In a robot joint, this part carries the rear ball bearing (25 × 37 × 7) of the motor shaft and holds it against 120 N of thrust in either direction. Heights count from the housing's machined face, which is sunk 105 mm across and has an 82 mm bore in its middle and four M4 threads on a 96 mm circle at 45°; studs of the posts above screw into these. The bearing lies from 4.4 mm below to 2.6 mm above that face. A retaining ring 48 mm across and 0.8 thick closes it from above with three M2 screws on a 42.5 mm circle. Motor windings end 10.2 mm below the face. A 4.5 mm brake pin rises at radius 46 mm, 153° round, and its collar comes down to 4.1 mm above the face. Motor leads come up at 0°, outside radius 45 mm, in a path 12 mm wide. We need 4,500 a year.

The shaft must run true to the motor, so the bearing seat and the pilot that finds the housing bore are turned together from 6061-T6. The pilot is 81.99 mm for the 82 bore and 1.5 mm long. A rim 104 mm across and 3.5 thick lies on the housing face, clamped by the posts through four 4.3 mm holes, and stays 0.6 mm under the brake pin's collar.

The bearing sits in a 48 mm hub that hangs 5.6 mm below the face, well clear of the windings. A lip 1.2 mm thick takes thrust downward: 120 / (π × 37 × 1.2) = 0.9 MPa in shear. Upward thrust goes to the retainer, which lies in a recess 0.9 mm deep. Milling adds a 5.5 mm hole that the brake pin passes without touching, so only the housing guides it, and a 12 mm notch, open at the rim, for the leads.

The model, in CadQuery:

```python
"""Large bearing plate. The rear bearing lies between its lip and the retainer, and locates the input shaft both ways.
Here z counts from the joint's centre, so the housing's machined face is at z = 18."""

from math import cos, radians, sin
import cadquery as cq


def polar(r, angle):
    return r * cos(radians(angle)), r * sin(radians(angle))


def bolt_circle(pcd, count, start=0):
    return [polar(pcd / 2, start + k * 360 / count) for k in range(count)]


EDGE = 0.4
SNUG = 0.01
PLATE_HOLE = 4.3
PIN_D = 4.5
PIN_HEAD_H = 3
STAR_TO_PIN = 0.6
PRESSURE_T = 0.8
LINING_T = 1
SPACER_T = 1.5
BEARING_LIP = 1.2
BEARING_BOSS = 5.5

post_r, post_angles, brake_r, brake_angle = 48, (45, 135, 225, 315), 46, 153  # under the lid
way = 12  # wires and plugs
bearing_d, bearing_w = 37, 7  # input shaft
stator = 85  # wave generator and motor
deck, plate_t, clip_t = 18, 3.5, 1.2  # bearing plate and brake

# heights along the axis
throat = stator - 3
plate_top = deck + plate_t
star_z = plate_top + PIN_HEAD_H + STAR_TO_PIN
spacer_z = star_z - LINING_T - PRESSURE_T - clip_t - SPACER_T
rear_bearing = spacer_z - bearing_w
retainer, retainer_screws = (bearing_d + 2 * BEARING_BOSS, bearing_d - 2), bolt_circle(bearing_d + BEARING_BOSS, 3, 60)
way_x = stator / 2 + 2.5


def half_section(*corners):
    """Sketch to revolve about z, through corners (diameter, z) or (diameter, z, chamfer)."""
    spots, points = [cq.Vector(c[0] / 2, c[1]) for c in corners], []
    for k, (corner, p) in enumerate(zip(corners, spots)):
        beside = (spots[k - 1], spots[(k + 1) % len(spots)])
        points += [p + (q - p).normalized() * corner[2] for q in beside] if len(corner) > 2 else [p]
    return cq.Workplane("XZ").polyline([(p.x, p.y) for p in points]).close()


(hub, lip), low, rim, pilot = retainer, rear_bearing - BEARING_LIP, 2 * post_r + 8, throat - SNUG
plate = half_section(
    (lip, low), (hub, low, EDGE), (hub, deck - 1.5), (pilot, deck - 1.5, EDGE), (pilot, deck), (rim, deck, 0.3),
    (rim, plate_top, 0.3), (hub + 0.6, plate_top), (hub + 0.6, spacer_z), (bearing_d, spacer_z, 0.3),
    (bearing_d, rear_bearing), (lip, rear_bearing),
).revolve(360, (0, 0, 0), (0, 1, 0))
plate = (
    plate.copyWorkplane(cq.Workplane("XY", origin=(0, 0, plate_top)))
    .pushPoints(retainer_screws).hole(2)
    .pushPoints([polar(post_r, a) for a in post_angles]).hole(PLATE_HOLE)
    .pushPoints([polar(brake_r, brake_angle)]).hole(PIN_D + 1)
    .pushPoints([(way_x + way / 2 + 5, 0)]).slot2D(10 + way, way).cutBlind(-plate_t)  # way for the wires
)

result = plate
```
